- Upper tie of a forklift mast's fixed rails. It also anchors two lift chains.
- Datum: x from the centre plane; y = 0 at the rails' back faces, +y toward the forks; z from the rails' feet.
- Rails: outer faces at x = -295 and 295, y = 0 to 140.
- Chain anchors: M16 bolts at x = -268 and 268, y = -129, each pulling up with at most 11 kN.
- Ram barrels, 56 mm in diameter, stand at x = -268 and 268, y = -72. They need steadying here.
- Lifted parts pass inside: back to y = -104 within 151 mm of the centre, and to y = -97 out to x = 199. The bar that holds the chains' lower ends passes too, on both sides: back to y = -60 out to x = 234, and to y = -34 out to x = 285.
- Hoses up to 17 mm thick run upright at x = 170 to 232, centred on y = -198, and need a clipping point.
- Free height: z = 1,980 to 2,210, but only to 2,171 at x = 170 to 232, where the hoses' pulley hangs.
- 150 a year.

The mast's moving parts fill the space between the rails, so the tie has to go round behind them. It is a U: a bar across the back, with two arms that lie along the rails' outer faces and are welded there over 130 mm.

The chains pull 129 mm behind the rails and bend the arms. At their narrowest the arms are 24 mm wide and 50 mm high: 11,000 x 129 / 10,000 = 142 MPa, which S355 carries. That sets the 50 mm plate, flame-cut to a plain outline.

- **Recess:** the bar's inner edge steps back to y = -120 in the middle, 16 mm behind the lifted parts.
- **Barrels:** the arms pass 5 mm outside them. Small steady plates are welded on top.
- **Anchors:** 17.5 mm holes for the M16 bolts.
- **Hoses:** a lug 78 mm wide reaches back to y = -189, beside the thickest hose. A plain lug would give a clip nothing to hold to, so its top face has two M8 threads, 16 mm deep, at x = 175 and 227, y = -175. They take an angle clip, whose leg stands up beside the hoses; 56 mm are free there under the pulley.

CAD program (CadQuery, mm):

```python
"""Mast band."""

import cadquery as cq

RAIL_W = 140
MAST_X, MAST_Y = 295, 1120
MAST_BACK, MAST_FRONT = MAST_Y - RAIL_W / 2, MAST_Y + RAIL_W / 2
TIE_T = 50
RAM = (268, 978)
CHAIN_R = 57
LIFT_HOSE = 17
TIE_RECESS = 930
PULLEY = (201, 940)
PULLEY_R = 88
PULLEY_HALF = 31
SIDES = (-1, 1)

RAMS = [(s * RAM[0], RAM[1]) for s in SIDES]


def make_mast_band():
    """The outer stage's top tie, which anchors the chains.

    Here the rails' back faces lie at y = 1050, and z = 0 is the band's underside, 2065 above the rails' feet.
    """
    half = [
        (MAST_X + 30, 885),
        (MAST_X + 30, MAST_FRONT),
        (MAST_X, MAST_FRONT),
        (MAST_X, MAST_BACK + 10),
        (MAST_X + 6, MAST_BACK),
        (MAST_X + 6, 942),
        (170, 942),
        (160, TIE_RECESS),
    ]
    band = (
        cq.Workplane("XY")
        .polyline(half + [(-x, y) for x, y in reversed(half)])
        .close()
        .extrude(TIE_T)
    )
    for x, y, radius in [
        (MAST_X + 30, 885, 60),
        (MAST_X + 30, MAST_FRONT, 8),
        (MAST_X + 6, 942, 8),
        (160, TIE_RECESS, 10),
    ]:
        right = cq.selectors.NearestToPointSelector((x, y, TIE_T / 2))
        left = cq.selectors.NearestToPointSelector((-x, y, TIE_T / 2))
        band = band.edges(right + left).fillet(radius)

    band = (
        band.faces(">Z")
        .workplane(origin=(0, 0, TIE_T))
        .pushPoints([(x, y - CHAIN_R) for x, y in RAMS])
        .hole(17.5)
    )

    x, y = PULLEY[0], PULLEY[1] - PULLEY_R + LIFT_HOSE / 2 + 0.5  # the hoses are clipped to a lug under their pulley
    lug = (
        cq.Workplane("XY")
        .box(2 * (PULLEY_HALF + 8), 900 - y, TIE_T, centered=(True, False, False))
        .edges("|Z")
        .fillet(8)
        .translate((x, y, 0))
    )
    return (
        band.union(lug)
        .faces(">Z")
        .workplane(origin=(0, 0, TIE_T))
        .pushPoints([(x + s * 26, y + 14) for s in SIDES])
        .hole(8, 16)  # M8 threads for the hose clip
    )


result = make_mast_band()
```
